This piece closes the top of a robot's base and carries the whole first axis. The datum is the centre of its top face, with 0° along x.

- Base: a 256 H7 bore with a ledge, whose height will follow this piece, and eight M6 threads on a 232 mm circle, every 40° from 40°.
- Reducer: body 115 mm, passing downward; a 147 mm flange on top, with twelve M5 screws on 132 mm, every 30° from 15°.
- Motor rails, from below: four M6 screws at x = 71.7 and 87.7, y = ±42.
- Stop cage on top: ten M5 screws from below, at radius 105.5, at ±38, 54, 70, 86 and 102°.
- A stop tongue slides on the top face within 23° of 0°. A lug sweeps 7 mm above that face, outside radius 114.
- Loads: 440 N m of tilt in service, up to 2.0 kN m once if the next axis overruns, and 670 N m of stop torque. About 50 W of motor heat must pass to the base.
- 300 a year.

Heat and stiffness both favour a solid aluminium ring, so I cut it from 6061-T6 plate and machine it 12 mm thick. That gives the reducer's M5 and the rails' M6 screws full threads without inserts.

The reducer's 115 mm bore is an H7 pilot. Outside, only the lower 6 mm fits the base, at 255.9 mm; the upper half is 255 mm, so the ring drops in easily.

M6 heads standing on top would clear the lug by only 1 mm, so they sit in counterbores 6.5 mm deep. No screw lies at 0°, where the tongue slides.

With about 9 kN in each screw, friction holds 8 × 9000 × 0.15 × 0.116 = 1250 N m, nearly twice the stop torque. In an overrun, tilt adds about 4 × 2000 / (8 × 0.232) = 4.3 kN, still below that preload. The reducer's M5 screws see 5.1 kN, which needs a test. Every hole is worked from the top, and the ring stays bare.

The model, in CadQuery:

```python
"""Deck."""

import math
import cadquery as cq


def polar(r, degrees):
    return r * math.cos(math.radians(degrees)), r * math.sin(math.radians(degrees))


def circle_of(d, count, start=0.0, step=None):
    return [polar(d / 2, start + k * (step or 360 / count)) for k in range(count)]


def pairs(*points):
    return [(x, s * y) for x, y in points for s in ((1, -1) if y else (1,))]


def corners(x, y, centre=0.0):
    return pairs((centre - x, y), (centre + x, y))


LEAD = 0.5
UNIT_BODY, UNIT_PCD = 115, 132
FLANGE_SCREWS = 12
M5_CLEAR, M6_CLEAR = 5.5, 6.6
RAIL_Y = 42
RAIL_SCREWS = 8
BELT_PITCH, RING_TEETH, MOTOR_TEETH, BELT_TEETH = 5, 40, 32, 68
GROOVE_W = 24
J1_STOP_R = 88.5
DECK_D = 256
DECK_T = 12
DECK_SCREWS = circle_of(232, 8, 40, 40)
CAGE_R = (74, 110.5)
CAGE_WALL_R = (J1_STOP_R + GROOVE_W / 2 + CAGE_R[1]) / 2
CAGE_SCREWS = pairs(*circle_of(2 * CAGE_WALL_R, 5, 38, 16))


def pitch_r(pitch, teeth):
    return teeth * pitch / (2 * math.pi)


def centres(pitch, ring_teeth, motor_teeth, belt):
    """The distance between the pulleys at which the belt is tight."""
    r1, r2, c = pitch_r(pitch, ring_teeth), pitch_r(pitch, motor_teeth), 100
    for _ in range(12):
        a = math.asin((r1 - r2) / c)
        c = (pitch * belt - r1 * (math.pi + 2 * a) - r2 * (math.pi - 2 * a)) / (2 * math.cos(a))
    return round(c, 1)


J1_RAIL_SCREWS = corners(RAIL_SCREWS, RAIL_Y, centres(BELT_PITCH, RING_TEETH, MOTOR_TEETH, BELT_TEETH))

# Stepped disc, chamfered round the bottom
deck = (
    cq.Workplane("XY", origin=(0, 0, -DECK_T))
    .circle(DECK_D / 2 - 0.05)
    .extrude(DECK_T / 2)
    .faces("<Z").edges().chamfer(LEAD)
    .faces(">Z").workplane(origin=(0, 0, 0))
    .circle(DECK_D / 2 - 0.5)
    .extrude(DECK_T / 2)
)

# Reducer pilot with its lead-in
deck = (
    deck.faces(">Z").workplane(origin=(0, 0, 0))
    .hole(UNIT_BODY)
    .faces(">Z").edges(cq.selectors.RadiusNthSelector(0)).chamfer(LEAD)
)

result = (
    deck.faces(">Z").workplane(origin=(0, 0, 0))
    # stop cage screws
    .pushPoints(CAGE_SCREWS).hole(M5_CLEAR)
    # reducer screws
    .pushPoints(circle_of(UNIT_PCD, FLANGE_SCREWS, 15)).hole(5)
    # motor rail screws
    .pushPoints(J1_RAIL_SCREWS).hole(6)
    # deck screws
    .pushPoints(DECK_SCREWS).cboreHole(M6_CLEAR, 11, 6.5)
)
```
